- One of twelve coils in a small servo motor; four in series make a phase.
- Needs 12 turns, under 0.045 ohm at 20 C, for 6.2 A rms continuous and 19 A for a second. Winding at 120 C.
- Datum: the motor's axis; the tooth lies along x.
- Tooth with lining: 2.91 wide and 35 long, with a round saddle over each end. Cheeks keep the wire between x 10.8 and 16.4.
- The neighbouring coils' space begins at lines 15° either side of the tooth. The lined slot floor is 16.34 from the axis, measured along those lines.
- Both ends leave at the rear through a board that starts 4.1 behind the stack and is 1.2 thick, with a bore of 19.9.
- Wound on a plain spindle; 120,000 a year.

The space between the cheeks is 5.6 mm, which takes seven rows at a pitch of 0.8 mm. That suits enamelled copper wire of 0.75 mm. The first layer fills all seven rows.

The second layer has only five. In the innermost row a second wire would cross the line to the next coil, and in the outermost it would hit the slot floor. Seven and five give the twelve turns.

The wire works outward on the first layer and back inward on the second, so start and finish both lie near the bore, 11.2 and 12.0 mm out. Both run straight back through the board and stand out 0.5 mm for soldering. The end turns rise about 3.3 mm at most, clear of the board. About 1.01 m of wire gives 0.0172 x 1.01 / 0.442 = 0.039 ohm.

The part in FreeCAD (millimetres):

```python
"""Stator coil. Twelve turns in two layers. Origin: on the motor's axis at the front of the stack; the tooth lies along X."""

import FreeCAD as App
import Part
from FreeCAD import Vector

SHEETS, SHEET_T = 100, 0.35  # in each tooth
STACK = SHEETS * SHEET_T
TOOTH_W = 2.6
FILM, FILM_PLAY = 0.125, 0.03  # varnish fills the play
LINING = FILM + FILM_PLAY
BOARD_STANDOFF = 4.1
WIRE_D, WIRE_PITCH, FIRST_ROW, INNER_TURNS, OUTER_TURNS = 0.75, 0.8, 11.2, 7, 5
CROSSOVER = 0.6  # the wire climbs here from the first layer to the second
BOARD_T = 1.2
STAND_OUT = 0.5  # of wire ends and pins beyond the board
COIL_TAIL = BOARD_STANDOFF + BOARD_T + STAND_OUT


def coil_legs():
    """Each straight of a coil in winding order: how far out along the tooth, and how far beside its middle."""
    first = TOOTH_W / 2 + LINING + WIRE_PITCH / 2
    turns = [(row, first) for row in range(INNER_TURNS)] + [(row, first + WIRE_PITCH) for row in range(OUTER_TURNS, 0, -1)]
    return [(FIRST_ROW + row * WIRE_PITCH, side * beside) for row, beside in turns for side in (-1, 1)]


def coil_turning_points():
    """The height at which each straight ends and the wire turns over the tooth."""
    return [0 if k % 2 == 0 else -STACK - CROSSOVER * (k == 2 * INNER_TURNS - 1) for k in range(len(coil_legs()) - 1)]


legs, ends = coil_legs(), coil_turning_points()
heights = [-STACK - COIL_TAIL, *ends, -STACK - COIL_TAIL]

edges = []
for k, leg in enumerate(legs):
    start, end = Vector(*leg, heights[k]), Vector(*leg, heights[k + 1])
    edges.append(Part.LineSegment(start, end).toShape())
    if k < len(ends):
        z = ends[k]
        next_start = Vector(*legs[k + 1], z)
        radius = (next_start - end).Length / 2
        top = (end + next_start) * 0.5 + Vector(0, 0, radius if z == 0 else -radius)
        edges.append(Part.Arc(end, top, next_start).toShape())
wire = Part.Wire(edges)

profile = Part.Wire([Part.makeCircle(WIRE_D / 2, Vector(*legs[0], heights[0]))])
coil = wire.makePipeShell([profile], True, False)

result = coil
Part.show(result)
```
